- Keeps one row of 6.35 mm balls in a rail carriage when the carriage is off its rail. The balls are pressed in past it at assembly, after it is fitted.
- Datum: rail centre (x), ball row's height (y), carriage middle (z).
- Ball centres at x 15. The raceway's open edges are at x 15, 3.2 mm above and below the row.
- On the rail it must lie free in a trench: floor at x 9.6, 2.1 mm wide there, opening 7 degrees a side.
- The carriage body ends at z ±40.3. End caps reach z ±52.8 and x 29, and can be grooved for this part. Their ball scoops begin at x 10.85.
- Seals lie flat on the caps' outer faces.
- Should hold a ball against 3 N.
- Damp air; 40,000 a year.

It must spring aside for each ball and come back, in damp air, so I use 301 spring steel as flat wire, bent on a wire former. All bends lie in one plane and share one inner radius of 1.5 mm, so one tool makes them.

The section is 0.9 x 1.5 mm. Along the row its face stands at x 11.5, 0.3 mm from the balls. From its edge to the raceway's edge is 4.3 mm, so a 6.35 mm ball cannot pass unless the band bends. I expect about 5 N for that, to be tested.

Over the last 4 mm before the body's end it steps back 0.65 mm, to pass behind the scoops. There it still has 0.35 mm to the trench's floor.

Each end then runs across the cap and hooks round its side. The wire stays 0.15 mm below the cap's end face, so the seal lies flat over it. No screw is needed.

The groove in the cap's side ends at z ±47.8, and must stay that long. The hooks are 4.2 mm long, so their tips reach back to z ±48.0 and each has 0.2 mm of room. At 4.5 mm they would run 0.1 mm into the cap.

The model, in build123d:

```python
"""Retaining band."""

from build123d import *

BODY_L = 80.6
CAP_W = 58
CAP_T = 12.5
SCOOP_X = 10.85
BAND_T, BAND_H, BAND_R, BAND_HOOK = 0.9, 1.5, 1.5, 4.2  # the hook ends 0.2 mm short of its groove's end
BAND_X, BAND_PLAY = 11.5, 0.15  # the face toward the balls
CRANK_L = 4  # at each end it steps back behind the scoop's nose
BAND_SEAT_X, BAND_SEAT_Z = CAP_W / 2 - BAND_T - BAND_PLAY, CAP_T - BAND_T - BAND_PLAY


def band_path():
    """The band's centre line, from hook to hook."""
    row, nose, outer = BAND_X - BAND_T / 2, SCOOP_X - BAND_T / 2, BAND_SEAT_X + BAND_T / 2
    end = BODY_L / 2 + BAND_SEAT_Z + BAND_T / 2
    half = [(outer, end - BAND_HOOK), (outer, end), (nose, end), (nose, BODY_L / 2), (row, BODY_L / 2 - CRANK_L)]
    with BuildLine(Plane.XZ) as path:
        FilletPolyline(*half, *[(x, -z) for x, z in half[::-1]], radius=BAND_R + BAND_T / 2)
    return path.wire()


path = band_path()
with BuildPart() as band:
    with BuildSketch(Plane(origin=path @ 0)):
        Rectangle(BAND_T, BAND_H)
    sweep(path=path)

result = band.part
```
